This block heats and cools the tubes of a 96-well plate between 4 and 100 °C, at 2 °C/s or more.

Datum: centre of the underside, z up.

- Tubes: 8 along x and 12 along y at 9 mm pitch. The outside is a cone of 17° included angle, 6 mm across where it begins, 11 mm long.
- Below: six Peltier modules, 40 x 40 mm, pitch 46 in x and 41 in y.
- Four M5 screws from below at x = 0, y = ±18 and ±45. Each pulls 975 N and reaches z = 7.1.
- Around it: a fixed lip with a 74.6 x 110.6 mm opening, z = 4.75 to 7.75. It presses a gasket 3 mm thick, 84 x 116.6 outside, down onto the block and squeezes it to 2.25 mm.
- A thermistor 1.2 mm thick and a cut-out's leads reach the centre from the sides.
- A plate presses down with 140 N.
- Wiped with water and ethanol; 1,200 a year.

Heat has to spread evenly, yet every gram slows the ramp. Aluminium 6061 conducts well and is light, and milling gives accurate cones at this volume.

The body is 74 x 110 x 13.5 mm. A 2.5 mm brim of 87 x 124 mm covers all six modules and carries the gasket. The 96 cones are 5.6 mm at the mouth and 10 mm deep, so a tube wedges on its flank. A drilled tip below each, to 11.1 mm, leaves about 1.4 mm free under the tube's end.

Between the wells, 73 blind holes of 5 mm, 9 deep, take out about 35 g and leave the block near 240 g. Four such places stay solid for the M5 threads, which come up 8.4 mm from below and leave about 1.8 mm to the nearest cones.

A groove 3 mm wide and 1.5 deep across the underside takes the thermistor and leads. Nickel plating resists wiping.

The model, in CadQuery:

```python
"""Block."""

from math import radians, tan
import cadquery as cq

PITCH = 9
ROWS = 8
COLUMNS = 12
WELL_D, WELL_DEEP, WELL_ANGLE, WELL_TIP, TIP_DEEP = 5.6, 10, 8.5, 2.6, 11.1
BLOCK_W, BLOCK_L, BLOCK_H, BRIM_W, BRIM_L, BRIM_T = 74, 110, 13.5, 87, 124, 2.5
BOLT_YS = (-45, -18, 18, 45)
BOLT_TAP = 8.4
BOLT_DRILL = 9.8
CORE_D = 5
CORE_DEEP = 9
PROBE_GROOVE = 3
STAND = (True, True, False)

bottom = cq.Workplane("XY")
top = cq.Workplane("XY", origin=(0, 0, BLOCK_H))

bolts = [(0, y) for y in BOLT_YS]
cores = [
    (PITCH * (i - (ROWS - 2) / 2), PITCH * (j - (COLUMNS - 2) / 2))
    for i in range(ROWS - 1)
    for j in range(COLUMNS - 1)
]
cores = [(x, y) for x, y in cores if x or y not in BOLT_YS]

# well for a 0.2 ml tube
well = (
    cq.Workplane("XZ")
    .polyline(
        [
            (0, 0),
            (WELL_D / 2, 0),
            (WELL_D / 2 - WELL_DEEP * tan(radians(WELL_ANGLE)), -WELL_DEEP),
            (WELL_TIP / 2, -WELL_DEEP),
            (WELL_TIP / 2, -TIP_DEEP),
            (0, -TIP_DEEP),
        ]
    )
    .close()
    .revolve(360, (0, 0, 0), (0, 1, 0))
    .val()
)
wells = top.rarray(PITCH, PITCH, ROWS, COLUMNS).eachpoint(lambda loc: well.moved(loc), True)

brim = bottom.box(BRIM_W, BRIM_L, BRIM_T, centered=STAND).edges("|Z").fillet(3)
body = (
    cq.Workplane("XY", origin=(0, 0, BRIM_T))
    .box(BLOCK_W, BLOCK_L, BLOCK_H - BRIM_T, centered=STAND)
    .edges("|Z")
    .fillet(4)
)

block = (
    brim.union(body)
    .cut(wells)
    # less metal to heat
    .cut(top.pushPoints(cores).circle(CORE_D / 2).extrude(-CORE_DEEP))
    # four sprung screws, between the wells, clamp the modules with 3.9 kN
    .cut(bottom.pushPoints(bolts).circle(5 / 2).extrude(BOLT_TAP))
    .cut(bottom.pushPoints(bolts).circle(4.2 / 2).extrude(BOLT_DRILL))
    # for the thermistor and the cut-out's leads
    .cut(bottom.box(BRIM_W, PROBE_GROOVE, PROBE_GROOVE / 2, centered=STAND))
)

result = block
```
